Top cover of a cart-lifting robot, 300 a year. Datum: centre of its top face, y to the rear, z up.

It measures 860 x 1,488 mm, hangs to z −121 and has R80 corners in plan, like the skirt below. Two load strips, 146 x 1,396, rise through it at x ±275. A camera looks up through a 100 mm opening at the centre. The frame takes M4 screws at z −101: in the sides at y 0 and ±555, in the ends at x ±233. M12 lifting points enter the sides at y ±412, z −98. In front, a sunk button panel needs 344 x 82 at z −60, with screws 370 x 60 apart. Fan and speaker sit behind the side at x −430, around y 420, z −49.

At the rear go a 22 mm stop button, a 100 x 66 display with M3 screws 112 x 76 apart, and a 12 mm antenna stud, none above z 4. A knee brings 500 N; glued ribs help, screwed at x ±185, y 0.

300 a year does not pay for a press tool, so the cover is 2 mm DC01 sheet, punched on a turret and bent down on all sides. The flanges stop short of the R80 corners, which a brake cannot form. Rolled strips are welded in there.

The strip openings are 3 mm larger all round, too narrow for a finger. Between them, twelve beads, 398 x 30 mm and 3 mm deep, stiffen the flat top; the turret presses them with a small beading tool. Two countersunk holes take the ribs' screws.

A stop button on the flat top would foul the carts. So at the rear a 320 mm wide part slopes down at 35°, and carries button, display and antenna. A 2 mm slit is left on each side of it; cheeks of 2 mm sheet are welded in there, and close the open triangles between slope and top.

Fan and speaker get ninety 7 mm holes at a pitch of 15 mm, which keep fingers out. Each lifting point has an 18 mm hole, so its thread passes freely and the sheet carries none of the lift.

The model, in CadQuery:

```python
"""Shell."""

import math
import cadquery as cq

WIDTH = 860
CORNER_R = 80
SHEET = 2
SHELL_L, SHELL_TOP, SHELL_BOTTOM = 1488, 346, 225
SHELL_H, EDGE_R = SHELL_TOP - SHELL_BOTTOM, 2 * SHEET
CORNER_X, CORNER_Y = WIDTH / 2 - CORNER_R, SHELL_L / 2 - CORNER_R
EYE_D, STRIP_GAP = 100, 3
BEAD_L, BEAD_W, BEAD_DEPTH, BEAD_X, BEAD_PITCH = 398, 30, 3, (92, 153), 415
GRILLE_D, GRILLE_PITCH, GRILLE_COUNT, GRILLE_Y, GRILLE_Z = 7, 15, (18, 5), 420, 297
RIB_X = 185
EYE_BOLT_HOLE, EYE_BOLT_Y, EYE_BOLT_Z = 18, 412, 248
SHELL_SCREW_Z, SHELL_SCREW_X, SHELL_SCREW_Y = 245, 233, (-555, 0, 555)
WINDOW_W = 344
WINDOW_H = 82
PANEL_Z = 286
PANEL_SCREW_PITCH = (370, 60)
STOP_D = 22
RECESS_W, RECESS_Y, RECESS_RELIEF = 320, 635, 5
RECESS_ANGLE, RECESS_ROW = 35, 72  # slope, and the controls' distance down it
RECESS_DROP = (SHELL_L / 2 - RECESS_Y) * math.tan(math.radians(RECESS_ANGLE))
REAR_STOP_X = -92
DISPLAY_X, DISPLAY_CUT, DISPLAY_PITCH, ANTENNA_X = 14, (100, 66), (112, 76), 120
STRIP_L = 1396
STRIP_W = 146
STRIP_X = 275
DOWN = (0, 0, -1)
REAR = (0, 1, 0)
FRONT = (0, -1, 0)
SIDES = (1, -1)
CLEAR = {3: 3.4, 4: 4.5}
CLINCH_HOLE = {3: 4.2}
SUNK_M3 = 6.8
LEAD_HOLE = 12
BUTTON_PLAY = 0.3


def flange(middle, out, length):
    """A flange folded down from the plate's edge. Its outer faces meet in a line through middle."""
    plane = cq.Plane(origin=middle, xDir=out, normal=cq.Vector(*out).cross(cq.Vector(*DOWN)))
    return (
        cq.Workplane(plane)
        .moveTo(-3 * SHEET, 0)
        .lineTo(-EDGE_R, 0)
        .tangentArcPoint((EDGE_R, EDGE_R))
        .lineTo(0, SHELL_H)
        .lineTo(-SHEET, SHELL_H)
        .lineTo(-SHEET, EDGE_R)
        .tangentArcPoint((-SHEET, -SHEET))
        .lineTo(-3 * SHEET, SHEET)
        .close()
        .extrude(length / 2, both=True)
    )


# plate
part = (
    cq.Workplane("XY")
    .rect(WIDTH - 2 * EDGE_R, SHELL_L - 2 * EDGE_R)
    .extrude(-SHEET)
    .edges("|Z")
    .fillet(CORNER_R - EDGE_R)
)
openings = (
    cq.Workplane("XY")
    .rarray(2 * STRIP_X, 1, 2, 1)
    .rect(STRIP_W + 2 * STRIP_GAP, STRIP_L + 2 * STRIP_GAP)
    .extrude(-SHEET)
)
recess = (
    cq.Workplane("XY")
    .center(0, SHELL_L / 2)
    .rect(RECESS_W + 2 * SHEET, SHELL_L - 2 * (RECESS_Y - RECESS_RELIEF))
    .extrude(-SHEET)
)
eye = cq.Workplane("XY").circle(EYE_D / 2).extrude(-SHEET)
part = part.cut(openings).cut(recess).cut(eye)

# flanges
rear_start = RECESS_W / 2 + SHEET
for side in SIDES:
    part = part.union(flange((side * WIDTH / 2, 0, 0), (side, 0, 0), 2 * CORNER_Y))
    part = part.union(flange((side * (rear_start + CORNER_X) / 2, SHELL_L / 2, 0), REAR, CORNER_X - rear_start))
part = part.union(flange((0, -SHELL_L / 2, 0), FRONT, 2 * CORNER_X))

# sloping recess
angle = math.radians(RECESS_ANGLE)
lower = (SHELL_L / 2, -RECESS_DROP)
upper = (RECESS_Y, 0)
lower_inside = (SHELL_L / 2 - SHEET, -RECESS_DROP - SHEET * math.tan((math.pi / 2 - angle) / 2))
upper_inside = (RECESS_Y - SHEET * math.tan(angle / 2), -SHEET)
slope = (
    cq.Workplane("YZ")
    .polyline([
        (SHELL_L / 2, -SHELL_H),
        lower,
        upper,
        (RECESS_Y - 2 * RECESS_RELIEF, 0),
        (RECESS_Y - 2 * RECESS_RELIEF, -SHEET),
        upper_inside,
        lower_inside,
        (SHELL_L / 2 - SHEET, -SHELL_H),
    ])
    .close()
    .extrude(RECESS_W / 2, both=True)
)
for bend, r in ((lower, EDGE_R), (upper, EDGE_R), (lower_inside, SHEET), (upper_inside, SHEET)):
    slope = slope.edges(cq.selectors.NearestToPointSelector((0, *bend))).fillet(r)
part = part.union(slope)

# front window and panel screws
front = cq.Workplane("XZ", origin=(0, -SHELL_L / 2, PANEL_Z - SHELL_TOP))
part = part.cut(front.rect(WINDOW_W, WINDOW_H).extrude(-SHEET))
front = cq.Workplane("XZ", origin=(0, -SHELL_L / 2, PANEL_Z - SHELL_TOP))
part = part.cut(front.rarray(*PANEL_SCREW_PITCH, 2, 2).circle(CLEAR[4] / 2).extrude(-SHEET))

# grille
part = part.cut(
    cq.Workplane("YZ", origin=(-WIDTH / 2, GRILLE_Y, GRILLE_Z - SHELL_TOP))
    .rarray(GRILLE_PITCH, GRILLE_PITCH, *GRILLE_COUNT)
    .circle(GRILLE_D / 2)
    .extrude(SHEET)
)

# eye bolts and shell screws
part = part.cut(
    cq.Workplane("YZ")
    .pushPoints([(end * EYE_BOLT_Y, EYE_BOLT_Z - SHELL_TOP) for end in SIDES])
    .circle(EYE_BOLT_HOLE / 2)
    .extrude(WIDTH / 2, both=True)
)
part = part.cut(
    cq.Workplane("YZ")
    .pushPoints([(y, SHELL_SCREW_Z - SHELL_TOP) for y in SHELL_SCREW_Y])
    .circle(CLEAR[4] / 2)
    .extrude(WIDTH / 2, both=True)
)
part = part.cut(
    cq.Workplane("XZ")
    .pushPoints([(side * SHELL_SCREW_X, SHELL_SCREW_Z - SHELL_TOP) for side in SIDES])
    .circle(CLEAR[4] / 2)
    .extrude(SHELL_L / 2, both=True)
)

# stop button, antenna and display
SLOPE = cq.Plane(
    origin=(0, RECESS_Y + RECESS_ROW * math.cos(angle), -RECESS_ROW * math.sin(angle)),
    xDir=(1, 0, 0),
    normal=(0, math.sin(angle), math.cos(angle)),
)
for x, d in ((REAR_STOP_X, STOP_D + BUTTON_PLAY), (ANTENNA_X, LEAD_HOLE + BUTTON_PLAY)):
    part = part.cut(cq.Workplane(SLOPE).moveTo(x, 0).circle(d / 2).extrude(-SHEET))
part = part.cut(cq.Workplane(SLOPE).moveTo(DISPLAY_X, 0).rect(*DISPLAY_CUT).extrude(-SHEET))
part = part.cut(
    cq.Workplane(SLOPE)
    .center(DISPLAY_X, 0)
    .rarray(*DISPLAY_PITCH, 2, 2)
    .circle(CLINCH_HOLE[3] / 2)
    .extrude(-SHEET)
)

# rib screws
part = (
    part.copyWorkplane(cq.Workplane("XY"))
    .pushPoints([(side * RIB_X, 0) for side in SIDES])
    .cskHole(CLEAR[3], SUNK_M3, 90)
)

# beads
BEADS = [(side * x, k * BEAD_PITCH) for side in SIDES for x in BEAD_X for k in (-1, 0, 1)]
beads = cq.Workplane("XY").pushPoints(BEADS).slot2D(BEAD_L, BEAD_W, 90).extrude(-BEAD_DEPTH, taper=45)
part = part.union(beads.translate((0, 0, -SHEET))).cut(beads)

result = part
```
